Three identical round push keys sit in the front of a toy's handset, orange on green, so 300,000 a year.

Take the key's lower face at rest as zero, and measure toward the thumb. The front panel lies from 1.0 to 2.5 mm, with a round window of 7.2 mm. A raised rim around the whole panel reaches 2.9 mm.

A silicone dome with a flat top, 4.6 mm across, pushes the key up from below; before assembly it stands at 0.2 mm. The key travels 0.7 mm down: after 0.5 mm the dome meets the circuit board, and its silicone gives the last 0.2 mm.

The nearest other key's axis is 10.3 mm away. A lamp hole of 2 mm is 6.5 mm away.

Keys are put in from behind and must never come out through the front. Expect thumbs at up to 20 N, often off centre.

The key must be found by touch, slide freely and stay in. A body of 6.8 mm leaves 0.2 mm all round in the window. A flange at its foot, 8.2 mm across and 1.0 mm thick, is too wide to pass, and the dome holds it lightly against the panel, so it doesn't rattle. The flange keeps 2.1 mm from the next key's.

The top stands at 4.3 mm, 1.8 mm proud of the panel. Pressed right down, it is still 1.1 mm proud. A 0.8 mm round and a shallow dish centre the thumb.

Moulded ABS gives the colour without paint. The underside is cored 3 mm wide and 2.6 mm deep, to avoid a sink mark on top. The dome still bears on a ring between 3 and 4.6 mm across: 20 N on 9.6 mm² is 2.1 MPa. The gate is on the flange, where the panel hides it.

The part in build123d (millimetres):

```python
"""Key."""

from build123d import *

WALL = 1.5
FRONT_Z = 6.5
PANEL_DEPTH = 0.4
KEY_D = 6.8
KEY_FLANGE = 0.7
KEY_Z = 3.6


def turned(profile):
    """Revolves a half section (r, z) about Z."""
    with BuildSketch(Plane.XZ) as section:
        with BuildLine():
            Polyline(*profile, close=True)
        make_face()
    revolve(section.sketch, Axis.Z)


PANEL_Z = FRONT_Z - PANEL_DEPTH
FACE_IN = PANEL_Z - WALL

with BuildPart() as key:
    turned([(1.5, 0), (KEY_D / 2 + KEY_FLANGE, 0), (KEY_D / 2 + KEY_FLANGE, FACE_IN - KEY_Z), (KEY_D / 2, FACE_IN - KEY_Z), (KEY_D / 2 - 0.05, 4.3), (1.9, 4.3), (1.2, 4), (0, 4), (0, 2.6), (1.4, 2.6)])
    fillet(faces().sort_by(Axis.Z)[-1].outer_wire().edges(), 0.8)

result = key.part
```
